- Backs up the polyurethane buffer that ends a robot arm's downward swing.
- Datum: the buffer's foot. Its axis runs parallel to the arm's side plate, 25 mm off the plate's face.
- Buffer: 48 mm in diameter, 50 mm long, with an M10 stud 16 mm long.
- Side plate: aluminium, 15 mm thick, flat for at least 80 mm behind the buffer; it may be tapped through.
- Other parts pass 87 mm off the plate's face.
- Blow: 150 J along the buffer's axis, over about half its length.
- The buffer wears and is replaced from its own side.
- Indoors. Two a year.

150 J over 25 mm is a mean force of 6 kN, 25 mm above the face that carries the block. The force rises from nothing as the buffer shortens, so its peak is about twice the mean, 12 kN. I saw the block from 50 mm square 6061 bar, 80 mm long; the square is just wider than the buffer and puts its axis at the right height.

Two M12 screws go across it into the side plate, 40 and 66 mm behind the buffer's foot. At 30 kN each and a friction of 0.15 they resist 9 kN of sliding. That is 3 kN short of the peak, and alone they would let the block slip by the play of its screw holes. So a hardened 8 x 24 mm dowel stands between block and plate, on the centre line and 20 mm behind the buffer's foot. It is pressed into the plate until 12 mm stand out, and the block slides over it. The block's hole is reamed to 8.04 mm and is 14 mm deep, so that the dowel can't bottom and hold the block off the plate; its drill point ends nearly 4 mm short of the buffer's thread. I ask the plate's designer for the other hole: 7.97 mm, reamed through, in line with the two M12 threads and 20 mm from the nearer one. Even with all 12 kN on it, the dowel presses on the aluminium with only 125 MPa, about half the yield strength of 6061-T6. The blow also tips the block about its far end, which pulls the nearer screw with about 6.7 kN.

The buffer screws into an M10 thread, 19 mm deep, in the end face. The drilled hole stops 7 mm short of the first cross hole. Tumbling breaks the edges.

The model, in build123d:

```python
"""Pad block."""

import math
from collections import namedtuple
from build123d import *

XP = (1, 0, 0)
ZP = (0, 0, 1)
ZN = (0, 0, -1)
PITCH = {3: 0.5, 4: 0.7, 5: 0.8, 6: 1, 8: 1.25, 10: 1.5, 12: 1.75, 16: 2, 20: 2.5}
TAP_DRILL = {3: 2.5, 4: 3.3, 5: 4.2, 6: 5, 8: 6.8, 10: 8.5, 12: 10.2, 16: 14, 20: 17.5}
CLEAR = {3: 3.4, 4: 4.5, 5: 5.5, 6: 6.6, 8: 9, 10: 11, 12: 13.5}
DRILL_POINT = 118
PAD_BUFFER, PAD_BLOCK_L, PAD_BOLTS = 50, 80, (40, 66)  # the arm's lower stop
PAD_DOWEL, PAD_DOWEL_DEPTH = 20, 14  # the dowel reaches 12 deep
DOWEL_D = 8
FIT = 0.04  # play of sliding seats
Bore = namedtuple("Bore", "at along d depth tap tap_depth end ream cone pitch", defaults=(0, 0, "open", False, 0, 0))


def blind_thread(at, along, size, depth):
    return Bore(at, along, TAP_DRILL[size], depth + 3 * PITCH[size], size, depth, "point")


def drill(bores):
    """Cuts a table of holes into the piece in hand."""
    cutters = []
    for b in bores:
        plane = Plane(b.at, z_dir=b.along)
        cutters.append(Solid.make_cylinder(b.d / 2, b.depth, plane))
        if b.tap:
            cutters.append(Solid.make_cylinder(b.tap / 2, b.tap_depth, plane))
        if b.cone:
            cutters.append(Solid.make_cone(b.cone / 2, 1, b.cone / 2 - 1, plane))
        if b.end == "point":
            cutters.append(Solid.make_cone(b.d / 2, 0, b.d / 2 / math.tan(math.radians(DRILL_POINT / 2)), plane.offset(b.depth)))
    add(cutters, mode=Mode.SUBTRACT)


def through(points, d, thick, **kind):
    return [Bore((x, y, thick / 2), ZN, d, thick, **kind) for x, y in points]


PAD_BORES = [blind_thread((0, 0, 0), XP, 10, 19)] + through([(x, 0) for x in PAD_BOLTS], CLEAR[12], PAD_BUFFER)
PAD_BORES += [Bore((PAD_DOWEL, 0, -PAD_BUFFER / 2), ZP, DOWEL_D + FIT, PAD_DOWEL_DEPTH, end="point", ream=True)]  # in the face on the side plate

with BuildPart() as seat:
    Box(PAD_BLOCK_L, PAD_BUFFER, PAD_BUFFER, align=(Align.MIN, Align.CENTER, Align.CENTER))
    drill(PAD_BORES)

result = seat.part
```
